Back half of a magnetic phone holder. Datum: the motor mount's face, z toward the phone, y along the jaws' travel.

- Mount: recess 28 in diameter, 2 deep, with a steel plate whose face is at z -0.8. Notches 6.1 wide, 1.9 deep, flanks 35° off the axis, cross its rim at y ±14 to 16.5. Carry 10 N sideways; self-aligning.
- Carries four 6 x 2 magnets on radius 6.5, at 45° to the axes, backed by a 25 x 1.2 steel plate with a 5.6 hole in its middle.
- Two sheet jaws, z 4.5 to 6.0, 20 wide with 27 wide tails. Inner edges must stop 1.2 from centre; shoulders at y 18.45.
- Jaw springs, 4.5 in diameter, on x 0 at z 5.25, push outward on y ±30.
- Central rocker, bore 2.5, z 6.2 to 7.4, loads its pivot with 41 N along y.
- Front plate at z 6.2, with 1.9 holes at (±12.8, ±26.5).
- 300,000 a year.

Everything in the holder is located by this piece, so I mould it in one from 30% glass-filled nylon, 31 x 63 x 9.2 mm over spigot and post.

Behind, a 27.85 mm spigot enters the mount and carries the weight. Two keys with sloping flanks turn the holder into line. The magnets sit 0.05 mm below the floor, so the mount's plate lands on nylon and not on them.

In front, rails carry the jaws, 1.5 mm end walls take the springs, and guides stop the tails. The jaws' slot cuts the end walls down to z 4.4, so they hold only the springs' lower edges; the front plate's own end walls hold the upper ones. The jaws close on the central post, which is also the rocker's pivot.

The post is the critical place. A foot 5.4 across braces it up to z 4.2, and a 5 x 2.2 rib continues between the jaws. 41 N acting 2.6 mm above the foot gives 107 N mm, so 26 MPa in the rib. The foot is cored from behind to keep it from sinking.

The part in FreeCAD (millimetres):

```python
"""Clamp body."""

import FreeCAD as App
import Part
from FreeCAD import Vector
from math import cos, radians, sin, tan

DRAFT = 1
WALL = 1.5
PILOT = 1.35
HOUSING_R = 16.5
MOTOR_R = 14
PHONE_W = 73
OPENING = (60, 86.5)  # for a phone 8 thick; under the jaws' slanted lips it takes phones 64 to 84 wide and 6.9 to 10 thick
JAW_T = 1.5
CLAMP_W = 31
CLAMP_L = 63
CLAMP_SPLIT = 6.2
JAW_Z = 4.5
SLIDER_W = 20
TAIL_W = 27
TAIL_L = 4
JAW_SPRING_D = 4.5
ROCKER_T = 1.2
POST_D = 2.4
POST_FOOT = 5.4  # the rocker's post carries both springs when one jaw is pulled
MAGNET_D, MAGNET_T, MAGNET_R, MAGNET_SINK, POLE_D, POLE_T, RECESS, KEY_W, KEY_FLANK = 6, 2, 6.5, 0.05, 25, 1.2, 2, 6, 35
MAGNET_Z = POLE_T - RECESS + MAGNET_SINK
CLAMP_SCREWS = [(x, y) for x in (-12.8, 12.8) for y in (-26.5, 26.5)]
JAW_RANGE = [(w - PHONE_W) / 2 for w in OPENING]
JAW_TAIL, SPRING_SEAT = POST_D / 2 - JAW_RANGE[0], CLAMP_L / 2 - WALL


def boss(at, d, h, taper=DRAFT):
    """A round boss or cored hole that narrows away from its root; a negative h points down."""
    top_r = d / 2 - abs(h) * tan(radians(taper))
    return Part.makeCone(d / 2, top_r, abs(h), Vector(*at), Vector(0, 0, 1 if h > 0 else -1))


def rounded_rect(w, l, r, z):
    """A centred rectangular wire at height z with corners of radius r."""
    x, y = w / 2 - r, l / 2 - r
    centres = [(x, y), (-x, y), (-x, -y), (x, -y)]
    arcs = [
        Part.makeCircle(r, Vector(cx, cy, z), Vector(0, 0, 1), 90 * i, 90 * (i + 1))
        for i, (cx, cy) in enumerate(centres)
    ]
    edges = []
    for arc, following in zip(arcs, arcs[1:] + arcs[:1]):
        start = arc.valueAt(arc.LastParameter)
        end = following.valueAt(following.FirstParameter)
        edges += [arc, Part.makeLine(start, end)]
    return Part.Wire(edges)


def block(at, w, l, h, r=0, taper=DRAFT):
    """The same with a rectangular plan and corners of radius r."""
    inset = abs(h) * tan(radians(taper))
    x, y = w / 2, l / 2
    if r:
        root = rounded_rect(w, l, r, 0)
        tip = rounded_rect(w - 2 * inset, l - 2 * inset, r - inset, h)
        solid = Part.makeLoft([root, tip], True, True)
    else:
        solid = Part.makeWedge(-x, 0, -y, -y + inset, -x + inset, x, abs(h), y, y - inset, x - inset)
        solid = solid.rotated(Vector(0, 0, 0), Vector(1, 0, 0), 90 if h > 0 else -90)
    return solid.translated(Vector(*at))


bed, foot, stop = JAW_Z - 0.1, JAW_Z - 0.3, JAW_TAIL + TAIL_L + JAW_RANGE[1]

pocket = block((0, 0, CLAMP_SPLIT), TAIL_W + 0.5, 2 * SPRING_SEAT, WALL - CLAMP_SPLIT, 2.5)
pocket = pocket.fuse(block((0, 0, CLAMP_SPLIT), SLIDER_W + 0.4, CLAMP_L, bed - CLAMP_SPLIT))
pocket = pocket.cut(block((0, 0, 0), 1.2, CLAMP_L, JAW_Z + (JAW_T - JAW_SPRING_D) / 2 - 0.1))  # under the springs
for side in (-1, 1):
    pocket = pocket.cut(block((side * (JAW_SPRING_D / 2 + 0.9), 0, 0), 1.4, CLAMP_L, bed))  # rails
    for end in (-1, 1):  # guides, which stop the jaws' tails
        pocket = pocket.cut(block((side * (SLIDER_W / 2 + 1), end * (stop + 9.9), 0), 1.6, 20, CLAMP_SPLIT, taper=0.6))
for x, y in CLAMP_SCREWS:
    pocket = pocket.cut(block((x, y * 1.02, 0), 5, 8, CLAMP_SPLIT))

pilots = [Part.makeCylinder(PILOT / 2, 4.8, Vector(x, y, CLAMP_SPLIT), Vector(0, 0, -1)) for x, y in CLAMP_SCREWS]

body = block((0, 0, CLAMP_SPLIT), CLAMP_W, CLAMP_L, -CLAMP_SPLIT, 4)
body = body.cut(pocket)
for pilot in pilots:
    body = body.cut(pilot)
body = body.cut(boss((0, 0, MAGNET_Z + MAGNET_T), POLE_D + 0.3, bed, -DRAFT))
# the jaws close on this, and the rocker turns on it
body = body.fuse(boss((0, 0, MAGNET_Z + MAGNET_T), POST_D + 0.08, CLAMP_SPLIT + ROCKER_T - MAGNET_Z - MAGNET_T, 0.6))
# a foot under the jaws and a rib between them brace it
body = body.fuse(boss((0, 0, MAGNET_Z + MAGNET_T), POST_FOOT, foot - MAGNET_Z - MAGNET_T))
body = body.fuse(block((0, 0, foot), POST_FOOT - 0.4, POST_D - 0.2, CLAMP_SPLIT - foot, 0.5, taper=0.6))
# a spigot in the mount's recess carries the phone's weight
spigot = boss((0, 0, 0), 2 * MOTOR_R - 0.15, 0.2 - RECESS)
spigot_end = min(spigot.Faces, key=lambda face: face.CenterOfMass.z)
body = body.fuse(spigot.makeChamfer(0.4, spigot_end.Edges))

# A key of the clamp; the flanks lead the clamp round into its place.
key_h = RECESS - 0.4
key_top = KEY_W / 2 - key_h * tan(radians(KEY_FLANK))
key_l = HOUSING_R - 0.4
key_plan = [(-KEY_W / 2, 0), (KEY_W / 2, 0), (key_top, -key_h), (-key_top, -key_h), (-KEY_W / 2, 0)]
key_wire = Part.makePolygon([Vector(x, -key_l, z) for x, z in key_plan])
key = Part.Face(key_wire).extrude(Vector(0, 2 * key_l, 0))

magnets = [
    Part.makeCylinder(
        (MAGNET_D + 0.1) / 2,
        MAGNET_T + MAGNET_SINK,
        Vector(MAGNET_R * cos(radians(a)), MAGNET_R * sin(radians(a)), MAGNET_Z + MAGNET_T),
        Vector(0, 0, -1),
    )
    for a in (45, 135, 225, 315)
]

result = body.fuse(key)
result = result.cut(boss((0, 0, POLE_T - RECESS), POLE_D + 0.3, -RECESS, -DRAFT))
result = result.cut(boss((0, 0, POLE_T - RECESS), POST_FOOT / 2, foot - WALL + RECESS - POLE_T))  # cores the post's foot
for magnet in magnets:
    result = result.cut(magnet)
result = result.removeSplitter()
Part.show(result)
```
